- Purpose: a measuring port on the vacuum manifold of a plate lifter. Gauge and pad sensor read the vacuum here.
- Datum: the manifold pipe's axis. The pipe is mild steel, 21.3 outside with a 2.6 wall, and has a radial hole of 11 mm for this part.
- Outward from the pipe, a gauge snubber screws in. It has a G1/8 male thread 7 mm long, and its 14 mm hexagon seats on the part's outer face.
- The snubber carries an elbow and a 6 mm tube.
- Up to 85 kPa of vacuum; a leak here would falsify the reading and drain the pads.
- The snubber is changed when it clogs, so the thread is used again and again.
- Indoors, 5 to 40 °C, scale dust.
- 100 a year, one per lifter.

The pipe's wall cannot hold the snubber itself: 2.6 mm gives under three turns of a G1/8 thread at 0.907 mm pitch. A boss welded on the pipe lets the whole 7 mm stud engage, which is more than seven turns. It is turned from S235 bar, because that welds soundly to the mild steel pipe.

The spigot is 10.8 mm for the 11 mm hole, so the boss centres itself before welding. It ends 7 mm from the axis and stands only about 1 mm into the pipe's bore.

The body is 18 mm across. That leaves 4 mm of steel round the thread, and a face wide enough for the snubber's hexagon, which measures 16.2 mm over its corners.

The face lies 24 mm from the axis. The thread is 8.5 mm deep, so the stud does not bottom before its hexagon seats. The tapping hole goes 11 mm deep and meets a 7.5 mm bore to the pipe.

CAD program (FreeCAD, mm):

```python
"""Pipe boss. z = 0 is the pipe's axis; a G1/8 port for the instruments' snubber."""

import FreeCAD as App
import Part
from FreeCAD import Vector

G18 = (9.728, 0.907)
TAP_DRILL = {G18: 8.8}
WELD_FIT = 0.2
PIPE_D = 21.3
NIPPLE_SPIGOT = 11
NIPPLE_FOOT = 7
SENSE_BOSS_D = 18
SENSE_FACE = 24
SENSE_DRILLED = 11
BARB_BORE = 7.5
PORT_DEPTH = {G18: 8.5}


def half_section(*points):
    """The outline (r, z) of a turned piece."""
    corners = [Vector(r, 0, z) for r, z in points]
    return Part.Face(Part.makePolygon(corners + corners[:1]))


bore, spigot, outside = BARB_BORE / 2, (NIPPLE_SPIGOT - WELD_FIT) / 2, SENSE_BOSS_D / 2
port, drill = G18[0] / 2, TAP_DRILL[G18] / 2
chamfer = 0.5

boss = half_section(
    (bore, NIPPLE_FOOT),
    (spigot, NIPPLE_FOOT),
    (spigot, PIPE_D / 2),
    (outside, PIPE_D / 2),
    (outside, SENSE_FACE - chamfer),
    (outside - chamfer, SENSE_FACE),
    (port, SENSE_FACE),
    (port, SENSE_FACE - PORT_DEPTH[G18]),
    (drill, SENSE_FACE - PORT_DEPTH[G18]),
    (drill, SENSE_FACE - SENSE_DRILLED),
    (bore, SENSE_FACE - SENSE_DRILLED),
).revolve(Vector(0, 0, 0), Vector(0, 0, 1), 360)

result = boss
Part.show(result)
```
